Two ejector cartridges sit side by side in a gripper's head, and each needs a closure that keeps it in, carries its silencer and lets the exhaust out. Lengths are outward from the outer face of the bush's flange.

- Head: a metal bush with an M27 × 1.5 thread, 12.2 mm deep, and a 33 mm flange at the face.
- Cartridge: its 21.8 mm shoulder lies 12.2 mm inside the face. From there a 16 mm tail reaches out to 20.8 mm.
- Supply air at up to 6 bar pushes the cartridge outward on a 14 mm circle.
- Silencer: an M20 × 1 stud 8 mm long, with a 24.2 mm neck behind it.
- The axes are 40 mm apart, and each piece must unscrew with the other in place.
- It comes off for every cleaning; 500 a year.

The cartridge pushes with 154 mm² × 0.6 N/mm² = 92 N, little for a thread of this size. What counts is repeated opening, so the cap is aluminium, turned and anodised blue.

Its M27 × 1.5 spigot is 12 mm long and ends 0.2 mm short of the cartridge's shoulder. The cap therefore tightens on the bush's flange and doesn't squeeze the cartridge. A 19 mm bore runs through and clears the 16 mm tail by 1.5 mm all round, yet is small enough to catch the shoulder.

Outside, a 32 mm band, 6 mm long, leaves 8 mm between the two caps. The lathe also holds the part on this band while it cuts the curved outside. From there the cap narrows to 24.6 mm, close to the silencer's neck, with 2.3 mm of wall round the M20 thread. It is 36 mm long outside the head.

CAD program (FreeCAD, mm):

```python
"""Holder cap."""

import math

import FreeCAD as App
import Part
from FreeCAD import Vector

M20 = (20, 1)
M27 = (27, 1.5)
CAP_D, CAP_BAND, CAP_SWELL_D, CAP_NECK_D, CAP_NECK, CAP_LENGTH, CAP_OGIVE = 32, 6, 30.5, 24.6, 29, 36, 85
CAP_SPIGOT, CAP_BORE, CAP_THREAD = 12, 19, 10


def turned(corners):
    """A solid of revolution about z. A corner is (radius, z), or (radius, z, R) if an arc leads to it."""
    edges = []
    for start, end in zip(corners, corners[1:] + corners[:1]):
        a, b = Vector(start[0], 0, start[1]), Vector(end[0], 0, end[1])
        if len(end) == 3:
            chord = b - a
            sagitta = end[2] - math.sqrt(end[2] ** 2 - (chord.Length / 2) ** 2)
            outward = Vector(chord.z, 0, -chord.x).normalize()
            edges.append(Part.Arc(a, (a + b) * 0.5 + outward * sagitta, b).toShape())
        else:
            edges.append(Part.LineSegment(a, b).toShape())
    section = Part.Face(Part.Wire(edges))
    return section.revolve(Vector(0, 0, 0), Vector(0, 0, 1), 360)


def male(thread, start, length, way=1):
    """Corners of a threaded spigot that stands on a shoulder at start: relief, thread and chamfer, from the shoulder outward."""
    r, pitch = thread[0] / 2, thread[1]
    root, relief = r - round(0.75 * pitch, 1), 2 if pitch < 1.5 else 3.15
    return [(root, start), (root, start + way * relief), (r, start + way * relief), (r, start + way * (length - r + root)), (root, start + way * length)]


def female(thread, mouth, length, bore, way=1):
    """Corners of a tapped mouth, from the face inward."""
    r = thread[0] / 2
    return [(r + 0.2, mouth), (r, mouth + way * 0.2), (r, mouth + way * length), (bore / 2, mouth + way * length)]


CAP_OUTSIDE = [(CAP_D / 2 - 0.3, 0), (CAP_D / 2, 0.3), (CAP_D / 2, CAP_BAND), (CAP_SWELL_D / 2, CAP_BAND + 1), (CAP_NECK_D / 2, CAP_NECK, CAP_OGIVE),
               (CAP_NECK_D / 2, CAP_LENGTH - 0.3), (CAP_NECK_D / 2 - 0.3, CAP_LENGTH)]

cap = turned(male(M27, 0, CAP_SPIGOT, -1)[::-1] + CAP_OUTSIDE + female(M20, CAP_LENGTH, CAP_THREAD, CAP_BORE, -1) + [(CAP_BORE / 2, -CAP_SPIGOT)])

result = cap
Part.show(result)
```
